- Keeps a sliding clip on its support, under a constant spring force. Undone by hand for cleaning.
- Datum: the support's top face, on the screw's axis.
- Support: M3 x 0.5 thread from 1.2 to 7.5 mm deep, below a mouth 3.25 mm across.
- Stack on that face: clip, 0.8 mm thick with a slot 4.4 wide; flat washer, 0.5 thick; curved spring washer, 0.6 high when free, 90 N/mm, to be held at 0.35 mm. Both washers are 8 mm across with a 4.3 bore.
- The ends of the clip's slot stop against this part.
- The force must not depend on how hard the user tightens. Tightening clamps with about 120 N.
- Load: a level 50 N push at the middle of the grip, without bending.
- Room: a channel 19 mm wide.
- Wet wiping with water or ethanol.
- Quantity: 600 a year.

A shoulder that seats on the support takes the user's hand out of the spring force. Its length is the stack, 0.8 + 0.5 + 0.35 = 1.65 mm, which leaves the spring at 0.25 x 90 = 22.5 N. I hold it to ±0.02 mm, worth about 2 N. At 4 mm across it passes through the washers and the slot.

The head is 6 mm across and 8.5 mm high, with 30 straight grooves for the fingers. Below the shoulder is a 6 mm M3 shank whose first 1 mm is plain for the tool's run-out; the mouth in the support clears it.

The 50 N push acts 4.25 + 1.65 + 1.2 = 7.1 mm above the first engaged thread. On the 2.39 mm root that bends with 50 x 7.1 / 1.34 = 265 MPa, and clamping adds about 27. So the bar is cold-drawn 303 that yields at 400 MPa or more, turned, knurled and threaded in one set-up.

The model, in build123d:

```python
"""Thumbscrew, head up. Z = 0 is the underside of the head, 1.65 mm above the support's top face."""

from build123d import *

CLIP_T = 0.8
HEAD_D, HEAD_H, HEAD_CHAMFER, KNURLS, KNURL_DEPTH = 6, 8.5, 0.4, 30, 0.2
SHOULDER_D = 4
THUMB_M = 3
SHANK_L = 6
TIP_CHAMFER = 0.4
WASHER_T = 0.5
SPRING_FITTED = 0.35
SHOULDER_L = CLIP_T + WASHER_T + SPRING_FITTED
UP = (Align.CENTER, Align.CENTER, Align.MIN)

with BuildPart() as screw:
    Cylinder(HEAD_D / 2, HEAD_H, align=UP)
    chamfer(screw.edges().sort_by(Axis.Z)[-1], HEAD_CHAMFER)
    with BuildSketch():
        with PolarLocations(HEAD_D / 2, KNURLS):
            RegularPolygon(KNURL_DEPTH, 4)
    extrude(amount=HEAD_H, mode=Mode.SUBTRACT)
    with Locations((0, 0, -SHOULDER_L)):
        Cylinder(SHOULDER_D / 2, SHOULDER_L, align=UP)
    with Locations((0, 0, -SHOULDER_L - SHANK_L)):
        Cylinder(THUMB_M / 2, SHANK_L, align=UP)
    chamfer(screw.edges().sort_by(Axis.Z)[0], TIP_CHAMFER)

result = screw.part
```
